An angle sensor reads a magnet that turns with a steel shaft. We need the piece that holds the magnet on the shaft's end, 3,000 a year.

The magnet is a disc, 6 mm across and 2.5 mm thick, magnetised across its diameter. The shaft ends in a stub 4.97 mm across and 3.5 mm long, behind a shoulder. Measured from that shoulder, the sensor's face is 8.25 mm away on the shaft's axis; it wants a gap of about 1 mm to the magnet. The magnet must run true to the shaft, and the steel must not draw off its field.

The shaft, with this piece on it, has to draw out through an 8 mm bush. Speed is under 10 rpm and there is no load.

The holder must not carry the magnet's field, so it is brass, C360, which also turns easily. It is 7.2 mm long and seats against the shoulder, with the magnet flush in its far end. The gap to the sensor is 8.25 - 7.2 = 1.05 mm.

The pocket is 6.1 mm across and 2.5 mm deep, and the bore for the stub is 5 mm. Both leave a thin gap for glue, which is enough with no load. The stub ends 1.2 mm short of the magnet, so the steel does not touch it.

At 7.5 mm outside, the cup passes the 8 mm bush and keeps a 0.7 mm wall around the magnet.

Pocket and bore are cut in one holding, so the magnet's axis follows the shaft's. Small chamfers at all mouths help both parts in.

The model, in FreeCAD:

```python
"""Magnet cup. Brass, so that the steel shaft doesn't short the magnet's field. The magnet lies at z = 0."""

import FreeCAD as App
import Part
from FreeCAD import Vector


EDGE_BREAK = 0.2
STUB_D = 5
CUP_D = 7.5
CUP_L = 7.2
MAGNET_T = 2.5
MAGNET_POCKET = 6.1


def revolved(points):
    """A round solid about Z from its (radius, z) outline."""
    outline = [Vector(x, 0, z) for x, z in points]
    face = Part.Face(Part.makePolygon(outline + outline[:1]))
    return face.revolve(Vector(0, 0, 0), Vector(0, 0, 1), 360)


r, c = CUP_D / 2, EDGE_BREAK

result = revolved([(MAGNET_POCKET / 2 + c, 0), (r - c, 0), (r, c), (r, CUP_L - c), (r - c, CUP_L), (STUB_D / 2 + c, CUP_L), (STUB_D / 2, CUP_L - c),
                 (STUB_D / 2, MAGNET_T), (MAGNET_POCKET / 2, MAGNET_T), (MAGNET_POCKET / 2, c)])
Part.show(result)
```
